Pupils pull on the lead of this small servo. A relief in the case wall has to keep a 25 N tug away from the solder joints, and the lead from chafing on the wall's edge.

- Lead: three separate wires, 1.2 mm each, side by side at 1.22 mm pitch. The relief is slid on before the case is closed.
- Wall: 1.4 mm thick. Its opening is 5.2 mm wide and open on one side until a cover closes it to 2.6 mm high.
- Inside, a circuit board begins 2.2 mm behind the wall; there is 3.3 mm of room below the opening's centre.
- Outside, it may stand out 1.7 mm, as the servo has to pass through a tight window.

It is used indoors. Quantity: 30,000 a year.

The relief has to slide on the wires, then hold them. A soft part lets them slide until the closing cover squeezes it, so I mould it in TPE.

Its hole is 3.7 x 1.2 mm, just over the three wires' 3.64 mm. The waist is 5.2 mm wide but 3.0 mm high, so the closed opening presses it together by 0.4 mm onto the wires. That grip alone misses the 25 N. 0.4 mm on 1.8 mm of TPE is 22%, or about 1.1 MPa at a modulus of 5 MPa. On 3.64 × 1.5 = 5.5 mm² above and below the wires, with a friction of 0.5, it holds 2 × 1.1 × 5.5 × 0.5 = 6 N. So the lead gets a 2.5 mm cable tie, pulled tight round the wires against the inner flange, with its head away from the board and slack wire between it and the solder joints. A plain board edge leaves no room for the tie: it begins 0.2 mm behind the flange and lies 0.3 mm under the wires, and the strap is about 1 mm thick. I therefore ask the board's designer for a notch 4 mm deep and 7 mm wide under the wires, and for the lead's solder holes 4 mm further in. The strap is 3.64 + 2 × 1 = 5.6 mm wide round the wires, and the notch leaves 1.1 mm of the board's 9.2 mm wide end on either side. Without this room the tie can't be fitted, and the 25 N is missed. How much pull grip and tie hold must be tested.

An inner flange, 8.2 x 5.6 mm and 2 mm thick, overlaps the nominal opening by 1.5 mm all round and stops the relief from being drawn out. A 25 N tug shears it over 2 × (5.2 + 3.0) × 2 = 33 mm², or 0.8 MPa. Outside, a tapered nose 1.5 mm long covers the opening's side edges, and the hole's chamfered mouth spares the wires.

CAD program (build123d, mm):

```python
"""Strain relief. z runs outward along the lead from the middle of the wall's thickness; y is the opening's height."""

from build123d import *

CORNER_R = 1
CASE_WALL = 1.4
DEEP_DRAFT = 0.6
INSIDE_R = 0.4
SMALL_LEAD_IN = 0.15
NOTCH, RELIEF_PLAY = (5.2, 2.6), 0.05
RELIEF_OVERLAP, RELIEF_FLANGE_T = 1.5, 2  # the inner flange takes a tug on the lead, from a 2.5 mm cable tie round the wires behind it
RELIEF_NOSE, RELIEF_NOSE_L, RELIEF_TAPER = (6.8, 3), 1.5, 5
RELIEF_HOLE, RELIEF_SQUEEZE = (3.7, 1.2), 0.4  # it slides on the lead; the bottom cover then squeezes its waist shut on the wires
RELIEF_FLANGE = tuple(size + 2 * RELIEF_OVERLAP for size in NOTCH)
RELIEF_WAIST = CASE_WALL + 2 * RELIEF_PLAY


def up(z):
    return Plane.XY.offset(z)


def down(z):
    return Plane((0, 0, z), x_dir=(1, 0, 0), z_dir=(0, 0, -1))


def drafted(sketch, height, angle):
    """A sketch drawn along its normal, with walls that lean in by angle."""
    with BuildPart() as solid:
        for face in sketch.faces():
            with BuildPart() as one:
                extrude(face, height)
                if angle:
                    draft(one.faces().filter_by(Axis.Z, reverse=True), Plane(face), angle)
    return solid.part


def relief_hole(beyond=0.0):
    """The way for the three wires, which widens toward the nose; beyond lengthens it at that end."""
    start = -RELIEF_WAIST / 2 - RELIEF_FLANGE_T
    with BuildPart() as hole:
        with BuildSketch(up(start), mode=Mode.PRIVATE) as slot:
            SlotOverall(*RELIEF_HOLE)
        add(drafted(slot.sketch, RELIEF_WAIST / 2 + RELIEF_NOSE_L + beyond - start, -DEEP_DRAFT))
    return hole.part


with BuildPart() as relief:
    with BuildSketch():
        RectangleRounded(NOTCH[0], NOTCH[1] + RELIEF_SQUEEZE, INSIDE_R)
    extrude(amount=RELIEF_WAIST / 2, both=True)
    with BuildSketch(down(-RELIEF_WAIST / 2)):
        RectangleRounded(*RELIEF_FLANGE, RELIEF_OVERLAP + INSIDE_R)
    extrude(amount=RELIEF_FLANGE_T)
    with BuildSketch(up(RELIEF_WAIST / 2)):
        RectangleRounded(*RELIEF_NOSE, CORNER_R)
    extrude(amount=RELIEF_NOSE_L, taper=RELIEF_TAPER)
    add(relief_hole(), mode=Mode.SUBTRACT)
    chamfer(relief.faces().sort_by(Axis.Z)[-1].inner_wires()[0].edges(), SMALL_LEAD_IN)

result = relief.part
```
